- The fixed end of a knife switch: two blades come down astride it and pass 4000 A to a busbar.
- Datum: x from a steel seat's end face toward the blades, z up from the seat's top.
- The seat, 20 mm thick, has holes for two M12 screws from below at x = 16 and 44, set to 20 kN each. It stands on two resin posts, whose rims reach out under the pad and must not be loaded by it.
- Blades: inner faces 52 mm apart, z = 0 to 140, ends at x = 55; pressed on at x = 70 with 1370 N each. A spacer between them starts at x = 79.
- A 16 mm stop pin is pressed in along x at z = 44, with its tip at x = 96.
- Busbar: flat upright face, six 18 mm holes, 80 mm across, at z = 20, 70 and 120; nothing may stand on it.
- Fault: 3 kN sideways at z = 70.
- 900 needed yearly.

Contact and busbar pad are a single copper forging, milled and silvered, so no extra joint heats the path. The pad is 140 mm wide and 15 mm thick.

The head runs from x = 53 to 77: it covers the blades' ends and stops 2 mm short of the spacer. Its top 10 mm narrow by 2 mm a side, to guide the blades on. A 0.4 mm relief leaves two lands on each face.

A 36 mm neck, 143 mm high, joins head and pad at 0.8 A/mm².

Since the busbar's face must stay clear, only the two screws from below hold the part. Their threads are 31 mm deep in the neck. With 20 kN each and half the neck's width as lever, they resist 720 N m of tilt, against 3 kN x 70 mm = 210 N m in a fault. The stop pin's seat is a blind hole 23 mm deep.

The model, in FreeCAD:

```python
"""Jaw contact."""

import FreeCAD as App
import Part
from FreeCAD import Vector

post_x = 175
seat_width = 60
seat_thick = 20
contact_thread, contact_screw_pitch, contact_screw_depth = 12, 28, 31
terminal_x = post_x + seat_width / 2  # the seat's end face, which the pad lies against
terminal_thick = 15
edge_radius = 2
terminal_lift = 0.5  # its foot ends so far above the seat's underside, and leaves the posts' resin rims unloaded
terminal_hole, terminal_pitch = 18, 50  # for M16 busbar bolts, which go on heavy and conical washers
pad_width, pad_height, pad_hole_across, pad_corner = 140, 163, 80, 4
neck_width, neck_root, contact_back_x, contact_root = 36, 2, 152, 5  # the small root leaves room for the busbar bolts' washers
jaw_front_x = 128
jaw_lead, jaw_lead_length, jaw_lip = 2, 10, 3
land_gap, land_height, land_root = 44, 0.4, 12  # a relief parts each contact face into two lands, which share the current
stop_pin_d = 16
stop_pin_length = 42
stop_pin_out = 19
blade_height = 140
blade_gap = 52
block_nose = -18
pitch = {4: 0.7, 6: 1, 8: 1.25, 10: 1.5, 12: 1.75, 16: 2}
tap_drill = {4: 3.3, 6: 5, 8: 6.8, 10: 8.5, 12: 10.2, 16: 14}
SIDES = (-1, 1)


def tapped(thread, depth):
    """The room of a blind tapped hole, from z = 0 downward, with its drilled end."""
    drilled, r = depth + 3 * pitch[thread], tap_drill[thread] / 2
    down = Vector(0, 0, -1)
    room = Part.makeCylinder(thread / 2, depth, Vector(0, 0, 0), down)
    drill = Part.makeCylinder(r, drilled, Vector(0, 0, 0), down)
    tip = Part.makeCone(r, 0, 0.6 * r, Vector(0, 0, -drilled), down)
    return room.multiFuse([drill, tip]).removeSplitter()


def terminal_pad():
    """Lies against the seat at x = 0. No fastening stands on the busbar's face."""
    pad = Part.makeBox(terminal_thick, pad_width, pad_height - terminal_lift,
                       Vector(-terminal_thick, -pad_width / 2, terminal_lift - seat_thick))
    corners = [e for e in pad.Edges if abs(e.CenterOfMass.x + terminal_thick / 2) < 0.01]
    pad = pad.makeFillet(pad_corner, corners)
    rims = [e for e in pad.Edges if abs(e.CenterOfMass.x + terminal_thick / 2) > terminal_thick / 2 - 0.01]
    pad = pad.makeFillet(edge_radius, rims)
    holes = [Part.makeCylinder(terminal_hole / 2, terminal_thick + 2,
                               Vector(-terminal_thick - 1, side * pad_hole_across / 2, blade_height / 2 + row * terminal_pitch),
                               Vector(1, 0, 0))
             for side in SIDES for row in (-1, 0, 1)]
    return pad.cut(holes)


def fixed_contact(front_x, height):
    """Neck and contact head, standing on z = 0; x runs from the terminal's face toward the blade."""
    back, front, flange = terminal_x - contact_back_x, terminal_x - front_x, neck_width / 2 + neck_root + 1
    half = [(-terminal_thick / 2, -flange), (0, -flange), (0, -neck_width / 2), (back, -neck_width / 2), (back, -blade_gap / 2), (front, -blade_gap / 2)]
    plan = [Vector(x, y, 0) for x, y in half] + [Vector(x, -y, 0) for x, y in half[::-1]]
    contact = Part.Face(Part.makePolygon(plan + plan[:1])).extrude(Vector(0, 0, height))
    for x, radius in ((0, neck_root), (back, contact_root)):
        roots = [Vector(x, side * neck_width / 2, height / 2) for side in SIDES]
        contact = contact.makeFillet(radius, [e for e in contact.Edges if any((e.CenterOfMass - p).Length < 0.01 for p in roots)])
    top = [e for e in contact.Edges if e.CenterOfMass.z > height - 0.01 and -1 < e.CenterOfMass.x < back + 1]
    contact = contact.makeFillet(edge_radius, top)
    screw = tapped(contact_thread, contact_screw_depth).rotated(Vector(0, 0, 0), Vector(1, 0, 0), 180)
    return contact.cut([screw.translated(Vector(terminal_x - post_x + side * contact_screw_pitch / 2, 0, 0)) for side in SIDES])


def land_reliefs(start, length):
    """The hollows between the lands, along a contact's head."""
    reliefs = []
    low, high = (blade_height - land_gap) / 2, (blade_height + land_gap) / 2
    for side in SIDES:
        y = side * (blade_gap / 2 + land_root - land_height)
        a, b = Vector(start, y - land_root, low), Vector(start, y + land_root, low)
        c, d = Vector(start, y + land_root, high), Vector(start, y - land_root, high)
        slot = Part.Wire([
            Part.Arc(a, Vector(start, y, low - land_root), b).toShape(),
            Part.LineSegment(b, c).toShape(),
            Part.Arc(c, Vector(start, y, high + land_root), d).toShape(),
            Part.LineSegment(d, a).toShape(),
        ])
        reliefs.append(Part.Face(slot).extrude(Vector(length, 0, 0)))
    return reliefs


height, pad = pad_height - seat_thick, terminal_pad()
front = terminal_x - jaw_front_x
length = front + terminal_thick

# it narrows at the top, as a lead-in for the blades
half = [(blade_gap / 2, 0), (blade_gap / 2, height - jaw_lead_length), (blade_gap / 2 - jaw_lead, height)]
section = [Vector(-terminal_thick, y, z) for y, z in half] + [Vector(-terminal_thick, -y, z) for y, z in half[::-1]]
contact = Part.Face(Part.makePolygon(section + section[:1])).extrude(Vector(length, 0, 0))
lips = [e for e in contact.Edges if e.CenterOfMass.z > height - 0.01 and abs(e.CenterOfMass.y) > 1]
contact = contact.makeFillet(jaw_lip, lips)
contact = contact.cut(land_reliefs(-terminal_thick, length))
contact = contact.makeFillet(edge_radius, [e for e in contact.Edges if e.CenterOfMass.x > front - 0.01])
contact = contact.common(fixed_contact(jaw_front_x, height))
contact = contact.fuse(pad).removeSplitter()
stop_pin_hole = Part.makeCylinder(stop_pin_d / 2, stop_pin_length - stop_pin_out,
                                  Vector(front, 0, blade_height / 2 + block_nose - stop_pin_d / 2), Vector(-1, 0, 0))

result = contact.cut(stop_pin_hole)
Part.show(result)
```
